Between an air cylinder's strut and the top of a swinging arm sits this joint piece, 80 a year. From the hinge axis, an 8 mm pin, the arm's top is rounded to 10 mm and measures 22 mm over its 15 mm bush flanges; the strut's round collar, 25.5 mm across, meets the piece 20 mm away and has a 9.85 mm pilot 6 mm long on the strut's axis. The pin measures 8.03 mm where it is pressed into one cheek, and 7.96 mm beyond. From square to the strut, the arm's shank swings up to 37 degrees away from the cylinder and 2 degrees toward it, under a push of 295 N, in sand dust.

The push is small, so the arm's width and swing set the sizes. A slot of 22.5 mm gives the bush flanges 0.5 mm of end play, and at 30 mm overall each cheek is 3.75 mm thick. The slot's root lies 12.5 mm from the hinge, 2.5 mm clear of the rounded arm. Its 3 mm corners end 9.5 mm from the hinge, so the 7.5 mm radius flanges lie on flat cheeks.

Behind the root, 7.5 mm of steel carries a 10 mm bore for the strut's pilot. This holds the two in line while they are welded, and S235 suits that weld.

The piece is milled from a block, 21 mm high. Its nose is rounded to 8 mm and its outer edges to 3 mm, while the back stays square for the collar. The pin hole is reamed to 8 mm H7 for the pin's press fit, and has a lead-in at both mouths.

The part in CadQuery (millimetres):

```python
"""Fork. The hinge is the origin, x toward the cylinder."""

import cadquery as cq

LEAD_IN = 0.5
SLOT_W, SLOT_R = 22.5, 3  # the slot for the arm: width and corner radius
ARM_W = 20
HINGE_D = 8
FORK_H, FORK_NOSE, FORK_BACK, FORK_NOSE_R, FORK_EDGE_R = 21, 11.5, 20, 8, 3
FORK_W, FORK_ROOT = 30, 12.5
PILOT_D = 10


def chamfered_bore(d, start, end, lead=LEAD_IN):
    """A through hole along y with a lead-in at each mouth."""
    r = d / 2
    return (
        cq.Workplane("XY")
        .polyline([
            (0, start),
            (r + lead, start),
            (r, start + lead),
            (r, end - lead),
            (r + lead, end),
            (0, end),
        ])
        .close()
        .revolve(360, (0, 0, 0), (0, 1, 0))
    )


fork = (
    cq.Workplane("XY", origin=((FORK_BACK - FORK_NOSE) / 2, 0, 0))
    .box(FORK_NOSE + FORK_BACK, FORK_W, FORK_H)
    .edges("|Y and <X")
    .fillet(FORK_NOSE_R)
    .faces("<Y or >Y")
    .edges("not >X")
    .fillet(FORK_EDGE_R)
)

slot = (
    cq.Workplane("XY", origin=(FORK_ROOT - 3 * ARM_W / 2, 0, 0))
    .box(3 * ARM_W, SLOT_W, 2 * FORK_H)
    .edges("|Z")
    .fillet(SLOT_R)
)
pilot = cq.Workplane("YZ").circle(PILOT_D / 2).extrude(FORK_BACK)

result = (
    fork.cut(slot)
    .cut(chamfered_bore(HINGE_D, -FORK_W / 2, FORK_W / 2))
    .cut(pilot)
)
```
